Purpose: takes the waist motor's torque into a hollow reducer, around a fixed cable sleeve.

Heights are upward from the end face of the reducer's input gear:
- Input gear, at 0: face 124 mm across, pilot bore 86 mm and 4 deep, six M8 on 108 mm.
- Sleeve: 70 mm outside, standing still on the axis.
- Pinion: module 2, 29 teeth, 20°, its axis 130 mm away, its teeth from 14 to 39 mm.
- Upper support: ball bearing 85 x 110 x 13, from 39 to 52 mm. Around it a plate's underside lies at 39 mm.

Duty: 87 N m peak at the pinion; this gear turns at up to 590 rpm, in grease.

Quantity: 150 a year.

The centre distance fixes the teeth: 130 mm at module 2 is 130 teeth in all, so 101 here. Peak torque is 87 × 101 / 29 = 303 N m, or 3.0 kN at the teeth. On a 22 mm face that makes a contact pressure of about 820 MPa, which calls for a hard surface. So it is 16MnCr5, turned, hobbed and case hardened, then ground on pilot and journal.

A 14 mm hub lifts the teeth to the pinion's level. They end at 36 mm, 3 mm below the plate. A 91 mm shoulder sets the bearing's height, and the journal has a light press fit.

The 76 mm bore clears the still sleeve by 3 mm all round and leaves 4.5 mm of wall under the bearing. The screw heads are sunk 9 mm, just below the gear's face.

CAD program (FreeCAD, mm):

```python
"""Centre gear."""

import math
import FreeCAD as App
import Part
from FreeCAD import Vector


def polar(radius, degrees):
    return Vector(radius * math.cos(math.radians(degrees)), radius * math.sin(math.radians(degrees)), 0)


def circle_of(diameter, count, start=0):
    return [polar(diameter / 2, start + 360 * k / count) for k in range(count)]


M8_CLEAR, M8_BORE = 9, 15
FIT = 0.04
PRESS = 0.02
WAIST_REDUCER_LENGTH, WAIST_REDUCER_PINION = 124, 62
PEDESTAL_HIGH = 720
SEAT_DEEP = 1
BASE_THICK = 13
CARRIER_AT = PEDESTAL_HIGH - SEAT_DEEP + BASE_THICK
WAIST_INPUT_AT = CARRIER_AT + WAIST_REDUCER_LENGTH
TABLE_AT = 915
MODULE = 2
WHEEL_TEETH = 101
BACKLASH = 0.1
WHEEL_FACE, WHEEL_HUB, WHEEL_BORE, WHEEL_PILOT, WHEEL_OVER = 22, 14, 76, 86, 20
WHEEL_HOLES = circle_of(108, 6)
WHEEL_BEARING = (85, 110, 13)
WHEEL_SHOULDER = 91
WHEEL_SHOULDER_UP = TABLE_AT - WAIST_INPUT_AT - WHEEL_OVER
WHEEL_HEAD_DEEP = 9


def rounded_off(points):
    """A half section from (r, z) points; a third number breaks that corner by so much."""
    out = []
    for before, point, after in zip(points[-1:] + points[:-1], points, points[1:] + points[:1]):
        here = Vector(point[0], 0, point[1])
        if len(point) > 2:
            for other in (before, after):
                along = Vector(other[0], 0, other[1]) - here
                out.append(here + along * (point[2] / along.Length))
        else:
            out.append(here)
    return out


def half_section(*points):
    corners = rounded_off(list(points))
    return Part.Face(Part.makePolygon(corners + corners[:1]))


def counterbored(shape, places, top, depth, sunk):
    # the tools run 1 mm past the faces they open into
    tools = []
    for place in places:
        tools.append(Part.makeCylinder(M8_CLEAR / 2, depth + 2, place + Vector(0, 0, top - depth - 1)))
        tools.append(Part.makeCylinder(M8_BORE / 2, sunk + 1, place + Vector(0, 0, top - sunk)))
    return shape.cut(tools)


def gear_outline(teeth):
    pitch, base = MODULE * teeth / 2, MODULE * teeth / 2 * math.cos(math.radians(20))
    root, tip = pitch - 1.25 * MODULE, pitch + MODULE

    def involute(r):
        angle = math.acos(min(base / r, 1))
        return math.tan(angle) - angle

    def half(r):
        return math.degrees((math.pi * MODULE / 2 - BACKLASH) / (2 * pitch) + involute(pitch) - involute(r))

    flank, edges = (root, (root + tip) / 2, tip), []
    for k in range(teeth):
        mid, step = 360 * k / teeth, 360 / teeth
        rising = [polar(r, mid - half(r)) for r in flank]
        falling = [polar(r, mid + half(r)) for r in flank[::-1]]
        edges += [Part.Arc(*rising).toShape(),
                  Part.LineSegment(rising[-1], falling[0]).toShape(),
                  Part.Arc(*falling).toShape(),
                  Part.LineSegment(falling[-1], polar(root, mid + step - half(root))).toShape()]
    return Part.Face(Part.Wire(edges))


def centre_gear_blank():
    bore, pilot, hub = WHEEL_BORE / 2, (WHEEL_PILOT - FIT) / 2, WAIST_REDUCER_PINION
    # 1 mm over the tooth tips, which the gear outline trims
    rim, top = MODULE * (WHEEL_TEETH + 2) / 2 + 1, WHEEL_HUB + WHEEL_FACE
    shoulder, journal, end = WHEEL_SHOULDER / 2, (WHEEL_BEARING[0] + PRESS) / 2, WHEEL_SHOULDER_UP + WHEEL_BEARING[2]
    return half_section((bore, -3, 0.5), (pilot, -3, 0.5), (pilot, 0), (hub, 0, 0.5), (hub, WHEEL_HUB, 1),
                        (rim, WHEEL_HUB), (rim, top), (shoulder, top), (shoulder, WHEEL_SHOULDER_UP),
                        (journal, WHEEL_SHOULDER_UP), (journal, end, 1), (bore, end, 1))


gear = centre_gear_blank().revolve(Vector(0, 0, 0), Vector(0, 0, 1), 360)

outline = gear_outline(WHEEL_TEETH).translated(Vector(0, 0, -4))
teeth = outline.extrude(Vector(0, 0, WHEEL_SHOULDER_UP + WHEEL_BEARING[2] + 5))
gear = gear.common(teeth)

gear = counterbored(gear, WHEEL_HOLES, WHEEL_HUB + WHEEL_FACE, WHEEL_HUB + WHEEL_FACE, WHEEL_HEAD_DEEP)

result = gear
Part.show(result)
```
